Please design the top cover of our window robot. Heights are from the pane, x and y from the fan's axis, in mm.

- Chassis: rim at 31, radius 65.8 round x = ±79; inside it a tongue of radius 64.55, 2.2 high. Posts end at 50, at (±118, ±36), (0, ±54), (-129, 0), for 2.9 screws from below.
- Fan motor: 36 across, reaches 107.
- Foam ring: radius 45 to 49.5, on a ledge at 62.8, 3 thick, to be squeezed by 1.
- Two outlet inserts, at ±y, with 0.15 of play all round. Their openings: 54 wide at 68.8, 51.4 at 98.2, arched to 101.
- x = -104: rocker body 8.6 x 13 at y = 17.5, M12 button at 0, M8 socket at -17.5.
- x = 82: film window 28 x 68 over lamps at y = -7, 1, 9 and an infrared receiver at -20.
- Battery at (61, -48): the foam on it reaches 55.9, to be squeezed by 0.6.
- Buzzer at x = 113.5.
- Badge, 51 across, on top.

Damp, handled daily. 50,000 a year.

The cover is seen, handled and full of openings, so I mould it in ABS with a 2.2 mm wall. Most of it draws straight up. Only the two outlets face sideways, and each gets a slide.

The motor sets the height. I raise a round turret over it, 80 mm across at the top, and keep the deck near 70 mm. The turret's ceiling is at 112.3, which leaves 5 mm above the motor. Its top is a shallow dish for the badge, and the badge hides the 5 mm hole where the sprue is drilled out.

The deck is crowned, so rocker, button and socket share a flat sunken panel, and the window has its own flat bed. Seven bosses hang down to the posts at 50. A ring-shaped rib of radius 47.3 ends at 64.8 and squeezes the foam by 1 mm; two short ribs press on the battery's. At the seam a half lap goes over the tongue with 0.15 to 0.2 mm of room.

The model, in FreeCAD:

```python
"""Shell."""

import math

import FreeCAD as App
import Part
from FreeCAD import Vector


def tan(angle):
    return math.tan(math.radians(angle))


def polar(r, angle):
    return r * math.cos(math.radians(angle)), r * math.sin(math.radians(angle))


HEIGHT = 115.5
WALL = 2.2
END_X, BODY_R, SEAM_Z = 79, 66, 31
SKIRT = [(SEAM_Z, BODY_R, END_X), (38, 65.7, END_X), (43, 63, END_X), (75, 61, END_X - 4)]   # z, radius, centre of the ends
BEVEL_Z = (48, 72)                           # the bevel is lofted between two outlines at these heights
BEVEL_SIDE = [(0, 76.8, 51.8), (30, 76.4, 51.6), (57, 75, 51), (END_X, 71.2, 50)]            # x, lower and upper half width
BEVEL_END = [(15, 67, 49.2), (30, 64.8, 48.8), (50, 64, 48.6), (70, 63.8, 48.6), (90, 63.8, 48.6)]   # angle, lower and upper radius
DECK_Z, DECK_R_LONG, DECK_R_CROSS = 69.8, 2000, 800
TURRET_R, TURRET_DRAFT = 40, 6.3
BADGE_Z, HOLLOW_R = HEIGHT - 1, 33           # the turret's top is a shallow dish inside a soft rim
LAP_R, LAP_H = 64.6, 2.2                     # half lap at the seam
BADGE_R = 25.5
SPRUE_R = 2.5                                # the sprue is drilled out under the badge
PANEL_X, PANEL_Z, PANEL_W, PANEL_L = -104, 64.7, 16, 52
ROCKER_Y, JACK_Y = 17.5, -17.5
ROCKER_W, ROCKER_L = 8.6, 13                 # body of a KCD11 rocker
BUTTON_R = 6
JACK_R = 4
WINDOW_X = 82
WINDOW_Z = 65.9
WINDOW_W = 28
WINDOW_L = 68
RECEIVER_Y, LAMP_YS = -20, (-7, 1, 9)        # apertures under the window
SOUND_X, SOUND_PITCH, SOUND_R, SOUND_HOLES = 113.5, 4.6, 0.9, 6   # round a middle one
GASKET_RIB_R, BATTERY_RIB_XS = 47.3, (-14, 10)
SILL_Z, VENT_CORNER_Z, VENT_TOP_Z = 68.8, 98.2, 101
VENT_FOOT_X = 27
VENT_HEAD_X = 25.7
VENT_FLANGE = 1.3
FLOOR_Z, FLOOR_T = 19.5, 2
ANCHOR_X = -129
TOWERS = [(x, y) for x in (-118, 118) for y in (-36, 36)] + [(0, -54), (0, 54), (ANCHOR_X, 0)]
TOWER_PILOTS = [10.5] * 4 + [14.5] * 2 + [13.5]   # the shell's bosses are cored down to its wall
TOWER_Z = 50
RIB_T = 1.1
BOSS_R = 3
PILOT_R = 1.15
BATTERY_X, BATTERY_Y, BATTERY_SIZE = 61, -48, (54, 21, 31)
PAD_T = 2
PAD_SQUEEZE = 0.6
BATTERY_Z = FLOOR_Z + FLOOR_T + PAD_T - PAD_SQUEEZE
FOAM_T, FOAM_SQUEEZE = 3, 1
SUPPORT_Z = 61
SUPPORT_T = 1.8


def rod(x, y, r, z0, z1):
    return Part.makeCylinder(r, z1 - z0, Vector(x, y, z0))


def post(x, y, r, root, tip, draft=1):
    """A boss or cored hole of radius r at its tip, wider toward its root by the draft."""
    wide = r + abs(tip - root) * tan(draft)
    low, high = (wide, r) if tip > root else (r, wide)
    return Part.makeCone(low, high, abs(tip - root), Vector(x, y, min(root, tip)))


def pilot(x, y, mouth, floor, r=PILOT_R):
    """The cored hole of a 2.9 thread-forming screw."""
    hole = post(x, y, r - 0.08, mouth, floor, 0.55)
    return hole.fuse(post(x, y, r - 0.08, mouth, mouth + math.copysign(0.5, floor - mouth), 45))


def slab(x0, x1, y0, y1, z0, z1):
    return Part.makeBox(x1 - x0, y1 - y0, z1 - z0, Vector(x0, y0, z0))


def upright(y):
    """Stands a drawing up in the xz plane at this y."""
    return App.Placement(Vector(0, y, 0), App.Rotation(Vector(1, 0, 0), 90))


def outline(points, place):
    """A closed polygon; a third number in a point rounds that corner."""
    corners = [Vector(p[0], p[1], 0) for p in points]
    bends = []
    for i, (x, y, *r) in enumerate(points):
        corner = corners[i]
        radius = r[0] if r else 0
        if not radius:
            bends.append((corner, None, corner))
            continue
        back = (corners[i - 1] - corner).normalize()
        ahead = (corners[(i + 1) % len(corners)] - corner).normalize()
        half = back.getAngle(ahead) / 2
        reach = radius / math.tan(half)
        middle = corner + (back + ahead).normalize() * (radius / math.sin(half) - radius)
        bends.append((corner + back * reach, middle, corner + ahead * reach))
    edges = []
    for i, (start, middle, end) in enumerate(bends):
        edges.append(Part.makeLine(bends[i - 1][2], start))
        if middle is not None:
            edges.append(Part.Arc(start, middle, end).toShape())
    wire = Part.Wire(edges)
    wire.Placement = place
    return wire


def rectangle(x, y, z, width, length, corner=0):
    points = [(sx * width / 2, sy * length / 2, corner) for sx, sy in ((-1, -1), (1, -1), (1, 1), (-1, 1))]
    return outline(points, App.Placement(Vector(x, y, z), App.Rotation()))


def loft(sections):
    return Part.makeLoft(sections, True, True)


def rib(x, y, length, width, root, tip, draft=0.7):
    """A rib along y of these sizes at its tip, wider toward its root by the draft."""
    more = abs(tip - root) * tan(draft)
    return loft([rectangle(x, y, tip, width, length),
                 rectangle(x, y, root, width + 2 * more, length + 2 * more)])


def turned(points):
    """Revolves a section of (r, z) points about z."""
    return Part.Face(outline(points, upright(0))).revolve(Vector(0, 0, 0), Vector(0, 0, 1), 360)


def stadium(z, r, centre):
    return Part.Wire([
        Part.makeLine(Vector(-centre, -r, z), Vector(centre, -r, z)),
        Part.Arc(Vector(centre, -r, z), Vector(centre + r, 0, z), Vector(centre, r, z)).toShape(),
        Part.makeLine(Vector(centre, r, z), Vector(-centre, r, z)),
        Part.Arc(Vector(-centre, r, z), Vector(-centre - r, 0, z), Vector(-centre, -r, z)).toShape(),
    ])


def oval(rows, centre):
    """A body with round ends through rows of (z, radius)."""
    return loft([stadium(z, r, centre) for z, r in rows])


def deck_z(x, y=0):
    return DECK_Z - x**2 / (2 * DECK_R_LONG) - y**2 / (2 * DECK_R_CROSS)


def turret_r(z):
    return TURRET_R + (HEIGHT - z) * tan(TURRET_DRAFT)


def bevel_outline(level, inset):
    quarter = [(x, half[level] - inset) for x, *half in BEVEL_SIDE]
    quarter += [(END_X + x, y) for x, y in (polar(r[level] - inset, 90 - angle) for angle, *r in BEVEL_END)]
    end = quarter[::-1] + [(-x, y) for x, y in quarter[1:-1]]
    ring = [Vector(side * x, side * y, BEVEL_Z[level]) for side in (1, -1) for x, y in end]
    curve = Part.BSplineCurve()
    curve.interpolate(Points=ring, PeriodicFlag=True, Parameters=[float(i) for i in range(len(ring) + 1)])
    return Part.Wire([curve.toShape()])


def under_deck(inset, reach=160, half=80):
    """All that lies under the deck's crown."""
    sections = []
    for x in (-reach, 0, reach):
        edge_z = deck_z(x, half) - inset
        left, right = Vector(x, -half, edge_z), Vector(x, half, edge_z)
        crown = Part.BezierCurve()
        crown.setPoles([left, Vector(x, 0, 2 * (deck_z(x) - inset) - edge_z), right])
        foot_right, foot_left = Vector(x, half, 0), Vector(x, -half, 0)
        sections.append(Part.Wire([crown.toShape(), Part.makeLine(right, foot_right),
                                   Part.makeLine(foot_right, foot_left), Part.makeLine(foot_left, left)]))
    return Part.makeLoft(sections, True, False, False, 8)


def within(edge, low, high):
    """Whether the whole edge lies between these heights."""
    return all(low < p.z < high for p in edge.discretize(9))


def skin(inset=0):
    """The shell as a solid body, or what lies that far inside it."""
    bevel = loft([bevel_outline(level, 1.3 * inset) for level in (0, 1)])
    bevel = bevel.fuse(slab(-200, 200, -100, 100, 0, BEVEL_Z[0]))
    body = loft([stadium(z, r - inset, centre) for z, r, centre in SKIRT])
    body = body.common(bevel).common(under_deck(inset))
    if not inset:
        deck = max(body.Faces, key=lambda f: f.CenterOfMass.z)
        body = body.makeFillet(2.5, deck.Edges)
        body = body.makeFillet(2.5, [e for e in body.Edges if within(e, 50, 63)])   # the arched crease
        body = body.makeFillet(1.2, [e for e in body.Edges
                                     if any(within(e, z - 0.01, z + 0.01) for z, r, centre in SKIRT[1:3])])   # the step
    body = body.fuse(turned([
        (0, DECK_Z - 10), (turret_r(DECK_Z - 10) - inset, DECK_Z - 10), (turret_r(HEIGHT - inset) - inset, HEIGHT - inset, 3.5 - inset),
        (HOLLOW_R, HEIGHT - inset, 20 - inset), (BADGE_R + 2.5, BADGE_Z - inset, 20 + inset), (0, BADGE_Z - inset)]))
    root = [e for e in body.Edges
            if all(abs(math.hypot(p.x, p.y) + inset - turret_r(DECK_Z)) < 1 for p in e.discretize(9))]
    return body.makeFillet(4 + inset, root)


def recesses(grow=0):
    """The sunken control panel and the window's bed, or their walls that much further in."""
    bodies = []
    for x, z, width, length, corner in ((PANEL_X, PANEL_Z, PANEL_W, PANEL_L, 2), (WINDOW_X, WINDOW_Z, WINDOW_W + 0.5, WINDOW_L + 0.5, WINDOW_W / 2)):
        sections = []
        for level, more in ((z - grow, 0.55 * grow), (z + 5, 3.5 + 1.25 * grow)):
            sections.append(rectangle(x, 0, level, width + 2 * more, length + 2 * more, corner + more))
        bodies.append(loft(sections))
    return bodies


def vent_prism(grow, draft):
    """The insert's outline drawn along y; a positive draft widens it outward."""
    sections = []
    for y in (-60, -20):
        more = grow + (-42 - y) * tan(draft)
        head, foot = VENT_HEAD_X + VENT_FLANGE + more, VENT_FOOT_X + VENT_FLANGE + more
        corner, top = Vector(head, VENT_CORNER_Z + more, 0), Vector(0, VENT_TOP_Z + more, 0)
        sill_right, sill_left = Vector(foot, SILL_Z - more, 0), Vector(-foot, SILL_Z - more, 0)
        rise = VENT_TOP_Z - VENT_CORNER_Z
        arch_r = (head**2 + rise**2) / (2 * rise)
        arch_centre = top - Vector(0, arch_r, 0)

        # the upper corners are rounded between the arch and the sides
        r = 2.6 + more
        down = (sill_right - corner).normalize()
        inward = Vector(down.y, -down.x, 0)
        start = corner + inward * r - arch_centre
        b = start.dot(down)
        centre = arch_centre + start + down * (-b - math.sqrt(b**2 - start.dot(start) + (arch_r - r)**2))
        on_side = centre - inward * r
        on_arch = arch_centre + (centre - arch_centre).normalize() * arch_r
        bend = centre + (on_side + on_arch - centre * 2).normalize() * r
        left_side, left_arch, left_bend = [Vector(-p.x, p.y, 0) for p in (on_side, on_arch, bend)]

        section = Part.Wire([
            Part.Arc(left_arch, top, on_arch).toShape(),
            Part.Arc(on_arch, bend, on_side).toShape(),
            Part.makeLine(on_side, sill_right),
            Part.makeLine(sill_right, sill_left),
            Part.makeLine(sill_left, left_side),
            Part.Arc(left_side, left_bend, left_arch).toShape(),
        ])
        section.Placement = upright(y)
        sections.append(section)
    return loft(sections)


def between_jambs(grow):
    """What lies between the sides of the turret's opening."""
    lean = (VENT_FOOT_X - VENT_HEAD_X) / (VENT_CORNER_Z - SILL_Z)
    sections = []
    for y in (-61, -19):
        low, high = (VENT_FOOT_X + grow - (z - SILL_Z) * lean + (-35 - y) * tan(1) for z in (55, 115))
        sections.append(outline([(-low, 55), (low, 55), (high, 115), (-high, 115)], upright(y)))
    return loft(sections)


def vent_opening():
    return vent_prism(0, 1).common(between_jambs(0))


outside, inside, opening = skin(), skin(WALL), vent_opening()
seal_z = SUPPORT_Z + SUPPORT_T + FOAM_T - FOAM_SQUEEZE

room = inside
for recess in recesses(WALL):
    room = room.cut(recess)
for x, y in TOWERS:
    room = room.cut(post(x, y, BOSS_R, DECK_Z, TOWER_Z, 0.6))
room = room.cut(turned([(GASKET_RIB_R + dr, z) for dr, z in ((-0.6, seal_z), (0.6, seal_z), (0.7, DECK_Z), (-0.7, DECK_Z))]))   # presses the fan's top gasket
for dx in BATTERY_RIB_XS:
    room = room.cut(rib(BATTERY_X + dx, BATTERY_Y, 12, RIB_T, DECK_Z, BATTERY_Z + BATTERY_SIZE[2] + PAD_T - PAD_SQUEEZE, 0.6))   # hold the battery down

part = outside.cut(room)
part = part.cut(oval([(SEAM_Z - 1, LAP_R + 0.15), (SEAM_Z + LAP_H + 0.2, LAP_R)], END_X))
for recess in recesses():
    part = part.cut(recess)

# the window's rim, then the foot of the panel's walls
rim = [e for e in part.Edges
       if all(abs(p.x - WINDOW_X) < WINDOW_W and abs(p.y) < WINDOW_L / 2 + 5 and abs(p.z - deck_z(p.x, p.y)) < 0.5
              for p in e.discretize(9))]
part = part.makeFillet(1.2, rim)
part = part.makeFillet(1.2, [e for e in part.Edges if within(e, PANEL_Z - 0.01, PANEL_Z + 0.01)])

for angle in (0, 180):
    part = part.cut(opening.rotated(Vector(0, 0, 0), Vector(0, 0, 1), angle))

holes = [
    rod(PANEL_X, 0, BUTTON_R + 0.1, PANEL_Z - 5, PANEL_Z + 1),
    rod(PANEL_X, JACK_Y, JACK_R + 0.1, PANEL_Z - 5, PANEL_Z + 1),
    slab(PANEL_X - ROCKER_W / 2 - 0.1, PANEL_X + ROCKER_W / 2 + 0.1,
         ROCKER_Y - ROCKER_L / 2 - 0.1, ROCKER_Y + ROCKER_L / 2 + 0.1, PANEL_Z - 4, PANEL_Z + 4),
]
for y, r in [(RECEIVER_Y, 5)] + [(y, 2) for y in LAMP_YS]:
    holes.append(rod(WINDOW_X, y, r, WINDOW_Z - 5, WINDOW_Z + 1))
for x, y in [(0, 0)] + [polar(SOUND_PITCH, 360 * k / SOUND_HOLES) for k in range(SOUND_HOLES)]:
    holes.append(rod(SOUND_X + x, y, SOUND_R, DECK_Z - 10, DECK_Z))
holes.append(rod(0, 0, SPRUE_R, BADGE_Z - WALL - 1, HEIGHT))
for (x, y), depth in zip(TOWERS, TOWER_PILOTS):
    holes.append(pilot(x, y, TOWER_Z, TOWER_Z + depth))
for hole in holes:
    part = part.cut(hole)

result = part
Part.show(result)
```
